- A robot's leg has two parallelograms, thigh and shin, that meet in this piece. It stays upright while both fold by 0 to 60°.
- Datum: midway between the front pivots; x forward, y up, z across the leg.
- Front pivots at (0, ±7), on both sides. Each is a bush with a 10 mm flange that seats at z = ±8, on a screw with a 4 mm shoulder and an M2.5 thread.
- The links' inner faces run at z = ±8.9.
- Rear pivot at (-22, 0): two follower eyes, 8.6 mm across, with sleeves that fill z = 2.85 to 5.75 on either side. Each turns on a screw with a 3 mm shoulder, 4 mm long, an M2 thread and a pan head 4 mm across and 1.6 mm high.
- A 6 mm crossbar swings round each front pivot at 8.4 mm radius, from 41° below forward to 101° (mirrored for the upper one).
- Up to 30 N at each pivot.
- 200 pieces a year.

Six pivots have to stay parallel, and those on opposite faces in line. One block milled from 6061-T6 bar does that without joints: outline, slots and one face's holes first, then the other face.

The body is 16 mm wide, which puts the bush flanges at z = ±8. Each front pivot hole has a 4 mm pilot, 0.5 deep, to centre the screw's shoulder, over an M2.5 thread. At 5.5 mm deep, opposite holes leave 5 mm between them.

The corners by the front pivots are rounded to about 5 mm, so the crossbar passes with 8.4 - 3 - 5 = 0.4 mm or slightly less.

The tail has two slots, 3 mm wide, open to the rear. Between them stays a 5.6 mm web that takes both M2 screws, and the outer ears support the screws' other ends. Each slot ends 4.4 mm ahead of the pivot, which stops the 4.3 mm eye radius in line with the screw hole during assembly.

The part in build123d (millimetres):

```python
"""Knee."""

from functools import cache
from build123d import *

M2 = 2
M25 = 2.5
TAP_DEEP = 5.5
PLAY = 0.1
AXLE_D = 4
SMALL_AXLE_D = 3
AXLE_PILOT = 0.5
KNEE_SPAN = 14
FOLLOWER_AT = (-22, KNEE_SPAN / 2)
KNEE_W, KNEE_R, KNEE_TAIL_R, KNEE_NECK_X = 16, 5, 4.7, -11
KNEE_SLOT, KNEE_SEAT = (2.8, 5.8), (4.5, 1.2)
FOLLOWER_EYE = 8.6
KNEE_SLOT_END = FOLLOWER_AT[0] + FOLLOWER_EYE / 2 + PLAY  # it stops the follower's eye in line with the screw hole


def rounded(corners):
    """A polygon from (x, y, corner radius)."""
    with BuildSketch(mode=Mode.PRIVATE) as sketch:
        area = sum(a[0] * b[1] - b[0] * a[1] for a, b in zip(corners, corners[1:] + corners[:1]))
        Polygon(*[c[:2] for c in corners[::1 if area > 0 else -1]], align=None)
        for x, y, radius in corners:
            if radius:
                fillet(sketch.vertices().sort_by_distance((x, y, 0))[0], radius)
    return sketch.sketch


def block(x, y, z, mode=Mode.ADD):
    """A box between two values on each axis."""
    with Locations((sum(x) / 2, sum(y) / 2, sum(z) / 2)):
        Box(abs(x[1] - x[0]), abs(y[1] - y[0]), abs(z[1] - z[0]), mode=mode)


def facing(point, way):
    """A place on a face that looks along way."""
    return Location(Plane(point, z_dir=way))


def holes(places, d, depth, sink=None):
    with Locations(*places):
        if sink:
            CounterSinkHole(d / 2, sink / 2, depth, 90)
        else:
            Hole(d / 2, depth)


def both_faces(points, low, high):
    return [facing((x, y, z), (0, 0, way)) for x, y in points for z, way in ((high, 1), (low, -1))]


def pivot_holes(places, depth):
    """The thread of a pivot screw, under the pilot for its shoulder."""
    with Locations(*places):
        CounterBoreHole(M25 / 2, AXLE_D / 2, AXLE_PILOT, depth)


@cache
def make_knee():
    """Origin between its front pivots; the tail has a slot for each follower."""
    tail = FOLLOWER_AT[0]
    half = [(KNEE_R, KNEE_SPAN / 2 + KNEE_R, KNEE_R), (-1.8, KNEE_SPAN / 2 + KNEE_R, KNEE_R - 0.1), (KNEE_NECK_X, KNEE_TAIL_R, 3.2), (tail - KNEE_TAIL_R, KNEE_TAIL_R, KNEE_TAIL_R - 0.1)]
    with BuildPart() as part:
        extrude(rounded(half + [(x, -y, r) for x, y, r in half[::-1]]), KNEE_W / 2, both=True)
        pivot_holes(both_faces([(0, s * KNEE_SPAN / 2) for s in (-1, 1)], -KNEE_W / 2, KNEE_W / 2), TAP_DEEP)
        holes(both_faces([(tail, 0)], -KNEE_W / 2, KNEE_W / 2), SMALL_AXLE_D + PLAY, KNEE_W / 2 - KNEE_SLOT[0])
        holes([(tail, 0, KNEE_W / 2)], M2, KNEE_W)
        holes(both_faces([(tail, 0)], -KNEE_W / 2, KNEE_W / 2), *KNEE_SEAT)
        for s in (-1, 1):
            block((tail - KNEE_R, KNEE_SLOT_END), (-KNEE_SPAN, KNEE_SPAN), [s * z for z in KNEE_SLOT], Mode.SUBTRACT)
    return part.part


result = make_knee()
```
